This is the sensing tube of a nitrogen mass flow controller: two heated windings on its middle show how much heat the gas carries from one to the other. It rises from two 0.85 mm holes, 20 mm apart, in a foot plate 3.9 mm thick, must end flush with the plate's sealing underside, and crosses over 15 mm above the plate's top, where the windings, each 4 mm long, sit 2.54 mm either side of centre; a housing grips it only from 11 mm upward. Of 100 sccm in all, under 5 sccm may pass here, in a fixed proportion to nine parallel tubes of 0.5 mm bore and 20 mm length, at up to 10 bar and after ultrasonic washing, and we build 3,000 units a year.

The share of gas in the sensor must not drift, so the tube has the same 0.5 mm bore as the nine beside it. Flow is laminar in all of them, and only number and length count. This path is about 56 mm long, which gives 9 x 56 / 20 = 25 to 1, or 3.8 sccm here.

Drawn 316L tube bears washing and can be welded to the foot. It also conducts heat poorly, about 15 W/mK. Copper, at some 25 times that, would level out the difference the windings have to read. The wall is 0.15 mm, thin enough to pass heat quickly to the gas, and at 10 bar it sees only 1 x 0.25 / 0.15 = 1.7 MPa.

The tube is wound while straight and then bent to a U. Bends of 2.5 mm radius, three tube diameters, limit flattening. They leave 15 mm straight on top, of which the windings take 9.1 mm, so the bending tool has nearly 3 mm to grip on each side.

The model, in FreeCAD:

```python
"""Capillary. Nine bypass tubes of 20 against its length of 56 split the flow 25 to 1."""

import math

import FreeCAD as App
import Part
from FreeCAD import Vector

TUBE_BORE = 0.5
FOOT_T = 3.9
CAP_D, CAP_SPAN, CAP_H, CAP_R = 0.8, 20, 15, 2.5

x = CAP_SPAN / 2
bend = CAP_H - CAP_R
k = CAP_R * (1 - math.sqrt(0.5))  # from the sharp corner to the middle of the bend, in x and z

path = Part.Wire([
    Part.LineSegment(Vector(-x, 0, -FOOT_T), Vector(-x, 0, bend)).toShape(),
    Part.Arc(Vector(-x, 0, bend), Vector(-x + k, 0, CAP_H - k), Vector(-x + CAP_R, 0, CAP_H)).toShape(),
    Part.LineSegment(Vector(-x + CAP_R, 0, CAP_H), Vector(x - CAP_R, 0, CAP_H)).toShape(),
    Part.Arc(Vector(x - CAP_R, 0, CAP_H), Vector(x - k, 0, CAP_H - k), Vector(x, 0, bend)).toShape(),
    Part.LineSegment(Vector(x, 0, bend), Vector(x, 0, -FOOT_T)).toShape(),
])


def rod(d):
    profile = Part.Wire(Part.makeCircle(d / 2, Vector(-x, 0, -FOOT_T)))
    return path.makePipeShell([profile], True, False)


capillary = rod(CAP_D).cut(rod(TUBE_BORE))

result = capillary
Part.show(result)
```
